Background: an underwater vehicle has two drive thrusters hanging below a level plate, the wing. One bracket holds each. The datum is the propeller shaft's axis.

- The motor, 28 mm in diameter, bolts to the bracket's rear face with two M3 screws 19 apart.
- A duct, 75 outside and 68 inside, ends on the same face. Four M2 screws on a 71.5 mm circle hold it.
- Water reaches the propeller through the bracket, so it must block little of the duct.
- The wing's underside is 51 above the shaft. A 5 mm spreader plate lies under it, with a slot 26.3 long for locating the bracket. Two M3 screws come down through both, 20 each side of the shaft, and end 36 above it. The spreader, 20 wide fore and aft, is cemented to the bracket and spreads the thrust's moment under the wing.
- Thrust is 13 N either way, with 0.14 N m of torque.
- Fresh and sea water. 400 a year, replaceable at a depot.

Everything the bracket holds lies on one flat face, so a plate will do: 6 mm acrylic, laser cut, with the small screw holes drilled.

A disc of 41 radius backs the duct. Inside it a hub of 15 radius carries the motor on four spokes, each 6 wide. The windows between them reach 32.5 radius and leave about 2,200 mm² open.

A neck 56 wide rises to the spreader, where a 26 mm tab enters the slot. The two screws run into slots in the top edge, each with a pocket for a locknut, so no thread is cut in the acrylic. The weakest section in bending is across those pockets, 44.4 wide. Thrust acts 41 below it: 13 × 41 / (44.4 × 6² / 6) = 2 MPa. The neck runs into the disc with 4 mm radii.

CAD program (CadQuery, mm):

```python
"""Thruster bracket."""

import cadquery as cq

SIDES = (-1, 1)  # port, starboard
SHEET = 5
PLAY = 0.3  # tab in slot
M3_HOLE, M2_HOLE = 3.6, 2.2
SLOT_DEPTH, NUT_DEPTH, NUT_POCKET = 12, 5, (4.4, 5.8)  # T-slot for an ISO 10511 M3 locknut
WING_TOP = 176
WING_UNDER = WING_TOP - SHEET
WINDOW_R = 32.5
HUB_R = 15
SPOKE = 6
DRIVE_Z = 120
BRACKET_T = 6
BRACKET_R = 41
BRACKET_NECK = 56
BRACKET_SCREWS = 40
BRACKET_TAB = 26
DUCT_D = 75
DUCT_BORE = 68
DUCT_SCREW_R = (DUCT_D + DUCT_BORE) / 4
MOTOR_SCREWS = (19, 16)


def t_slots(top):
    """Screw slots and nut pockets, running down from the plate's top edge."""
    slots = (
        cq.Workplane("XY")
        .pushPoints([(s * BRACKET_SCREWS / 2, top - SLOT_DEPTH / 2) for s in SIDES])
        .rect(M3_HOLE, SLOT_DEPTH)
        .extrude(BRACKET_T)
    )
    pockets = (
        cq.Workplane("XY")
        .pushPoints([(s * BRACKET_SCREWS / 2, top - NUT_DEPTH - NUT_POCKET[0] / 2) for s in SIDES])
        .rect(NUT_POCKET[1], NUT_POCKET[0])
        .extrude(BRACKET_T)
    )
    return slots.union(pockets)


def thruster_windows():
    """Four windows between hub, rim and spokes."""
    length = 2 * WINDOW_R + 2
    return (
        cq.Workplane("XY")
        .circle(WINDOW_R)
        .circle(HUB_R)
        .extrude(BRACKET_T)
        .cut(cq.Workplane("XY").rect(length, SPOKE).extrude(BRACKET_T))
        .cut(cq.Workplane("XY").rect(SPOKE, length).extrude(BRACKET_T))
        .edges("|Z")
        .fillet(1)
    )


top = WING_UNDER - SHEET - DRIVE_Z
neck = cq.Workplane("XY").center(0, top / 2).rect(BRACKET_NECK, top).extrude(BRACKET_T)
tab = (
    cq.Workplane("XY")
    .center(0, top + (SHEET - PLAY) / 2)
    .rect(BRACKET_TAB, SHEET - PLAY)
    .extrude(BRACKET_T)
)

bracket = (
    cq.Workplane("XY")
    .circle(BRACKET_R)
    .extrude(BRACKET_T)
    .union(neck)
    .edges("|Z")
    .edges(cq.selectors.BoxSelector((-BRACKET_R, 10, -1), (BRACKET_R, top - 1, BRACKET_T + 1)))
    .fillet(4)
    .cut(thruster_windows())
    .cut(t_slots(top))
    .union(tab)
)

result = (
    bracket.faces(">Z")
    .workplane(origin=(0, 0, 0))
    .pushPoints([(s * MOTOR_SCREWS[0] / 2, 0) for s in SIDES])
    .hole(M3_HOLE)
    .faces(">Z")
    .workplane(origin=(0, 0, 0))
    .polarArray(DUCT_SCREW_R, 0, 360, 4)
    .hole(M2_HOLE)
)
```
